In a prosthetic foot, an M10 bolt clamps a plastic ankle block between a steel plate and a steel washer with 20 kN. The plastic would creep under that force, so a spacer round the bolt has to take most of it. Measured from the plate's underside, the washer's face lies 42 mm below, within 0.1 mm either way. The bolt must still squeeze the plastic by 0.05 to 0.35 mm before the spacer stops it. A hole of 16.2 mm in the block's top, on the bolt's axis, centres the spacer; the washer's bore is 10.5 mm. Every step also drags the washer sideways with about 1 kN, and the spacer should keep that bending off the bolt. Salt water may reach it. The yearly need is 3,000.

Drawn 316 stainless tube, 16 × 2.5 mm, already has the right outside and resists salt water, so the lathe only faces, chamfers and parts it off.

The length is 41.8 mm, 0.2 mm less than the block. Held to ±0.03 mm, against the block's ±0.1, it leaves 0.07 to 0.33 mm of squeeze.

The thick wall is there for bending. Its second moment of area is about 2,500 mm⁴, against 220 for the bolt's thread core, so the tube takes most of the side load as long as its ends stay clamped. The 11 mm bore clears the bolt by 0.5 mm all round.

Both outer edges have a 0.3 mm chamfer, which leads the tube into the block's hole. The end faces keep 91 mm², so even the whole 20 kN presses only 220 MPa on them. Hard-drawn tube takes about 500.

The part in build123d (millimetres):

```python
"""Bush. It takes most of the bolt's clamp force from washer to plate, so that the plastic block can't creep from under it, and its thick wall keeps a step from bending the bolt.

It stands on the washer's face at z = 0, and its upper end meets the plate's underside.
"""

from build123d import *

TOP = 80  # height of the plate's underside in the foot
BUSH_Z = 38  # height of the washer's face in the foot
BUSH_D = 16
BUSH_WALL = 2.5
BUSH_SHORT = 0.2  # the bolt squeezes the plastic block by this, until the bush stops it
EDGE_BREAK = 0.3
BUSH_L = TOP - BUSH_Z - BUSH_SHORT
UPRIGHT = (Align.CENTER, Align.CENTER, Align.MIN)

with BuildPart() as bush:
    Cylinder(BUSH_D / 2, BUSH_L, align=UPRIGHT)
    Hole(BUSH_D / 2 - BUSH_WALL)
    chamfer(bush.edges().filter_by(GeomType.CIRCLE).group_by(SortBy.RADIUS)[-1], EDGE_BREAK)

result = bush.part
```
